Two of these toothed pulleys carry the belt of a linear slide, one driven and one idling. Use one design for both: 2,000 a year.

The belt has round teeth at 5 mm pitch and is 15 mm wide. One turn must move it 85 mm. Separate ring flanges, 1.2 mm thick with a 20.06 mm bore, have to be fixed to both sides for good.

Heights are from the belt's middle. The shaft's seat is 12.035 mm across. Above +8.3 it has a collar 14.8 mm across, which the pulley stops against. Bearings begin at +10.1 and -12. The driven shaft has a 4 mm wide key that stands 1.5 mm out of it, with 8 mm of straight length. Assembled with its flanges, the pulley must pass through a 30 mm bore.

Peak torque is 5.7 N m. It runs dry and indoors.

For 85 mm a turn at 5 mm pitch the pulley has 17 teeth, 25.9 mm across the tips. It is sawn from drawn toothed bar in 6061-T6, so no teeth have to be cut. Turning and reaming in a collet that grips the teeth keeps the bore true to them.

The toothed face is 16.4 mm wide and gives the belt 1.4 mm of play. A 20 mm hub stands out 1.7 mm on each side. The flange takes 1.2 mm of that, and the last 0.5 mm is swaged over it to 21 mm across.

A recess 15.2 mm wide swallows the shaft's collar, and the pulley ends 0.2 mm below the upper bearing. The keyway is broached right through, and the idler simply leaves it empty. If the key took all 5.7 N m, it would press with 950 N on 12 mm², about 79 MPa.

The part in build123d (millimetres):

```python
"""Pulley."""

import math
from build123d import *

SIDE = 45  # the square section of the slide's frame
HALF = SIDE / 2  # from the belt's middle, z = 0 here, to the frame's top
LEAD_IN = 0.3  # at the mouth of holes and bores
BELT_PITCH = 5
BELT_LAND = 0.57
TEETH = 17
LEAD = TEETH * BELT_PITCH  # travel for one turn
PITCH_R = LEAD / (2 * math.pi)
PULLEY_R = PITCH_R - BELT_LAND
PULLEY_FACE, PULLEY_L = 16.4, 19.8
GROOVE_D, GROOVE_DEPTH, TIP_R = 3.3, 2.15, 0.45  # the section of drawn pulley bar
GROOVE_R = PULLEY_R - GROOVE_DEPTH + GROOVE_D / 2
HUB_D, SWAGE_D = 20, 21  # the flange's seat, and its rim once swaged over
RIM_T = 1.2
BEARING_W = 9
CLIP_GROOVE_W = 1.3
CLIP_EDGE = 2.1
CLIP_Z = HALF - CLIP_EDGE - CLIP_GROOVE_W  # the inner face of the clip that holds the upper bearing, from the belt's middle
BEARING_Z = CLIP_Z - BEARING_W  # the upper bearing's inner face
SEAT_D = 12
COLLAR_T = 1.8
COLLAR_ROOM = 15.2
COLLAR_Z = BEARING_Z - COLLAR_T
PULLEY_KEY = (4, 12, 2.5, 1.8)  # DIN 6885 A, in the drive shaft: width, length, depth in shaft, depth in hub
UP = (Align.CENTER, Align.CENTER, Align.MIN)
DOWN = (Align.CENTER, Align.CENTER, Align.MAX)


def clear_hole(d, depth):
    """A plain hole with its lead-in, at the open locations."""
    Cylinder(d / 2, depth, align=DOWN, mode=Mode.SUBTRACT)
    Cone(d / 2, d / 2 + LEAD_IN, LEAD_IN, align=DOWN, mode=Mode.SUBTRACT)


def on_face(at, way):
    """A place on a face whose outward normal is way."""
    return Location(Plane(origin=at, z_dir=way))


def pulley_section():
    with BuildSketch() as section:
        Circle(PULLEY_R)
        with PolarLocations(GROOVE_R, TEETH):
            Circle(GROOVE_D / 2, mode=Mode.SUBTRACT)
        fillet(section.vertices().filter_by(lambda v: math.hypot(v.X, v.Y) > GROOVE_R), TIP_R)
    return section.sketch


def pulley_body(hub_l):
    """The toothed wheel before its flanges go on; the keyway points to +y."""
    width, _, _, deep = PULLEY_KEY
    with BuildPart() as pulley:
        extrude(pulley_section(), PULLEY_FACE / 2, both=True)
        Cylinder(HUB_D / 2, hub_l)
        with Locations((0, 0, COLLAR_Z)):
            Cylinder(COLLAR_ROOM / 2, hub_l, align=UP, mode=Mode.SUBTRACT)
        with Locations((0, 0, COLLAR_Z), on_face((0, 0, -hub_l / 2), (0, 0, -1))):
            clear_hole(SEAT_D, hub_l / 2)
        Box(width, SEAT_D / 2 + deep, hub_l, align=(Align.CENTER, Align.MIN, Align.CENTER), mode=Mode.SUBTRACT)
    return pulley.part


with BuildPart() as pulley:
    add(pulley_body(PULLEY_L))
    with BuildSketch(Plane.XY.offset(PULLEY_L / 2), Plane.YX.offset(PULLEY_L / 2)):  # the hub's rims, swaged over the flanges
        Circle(SWAGE_D / 2)
        Circle(HUB_D / 2, mode=Mode.SUBTRACT)
    extrude(amount=PULLEY_FACE / 2 + RIM_T - PULLEY_L / 2)

result = pulley.part
```
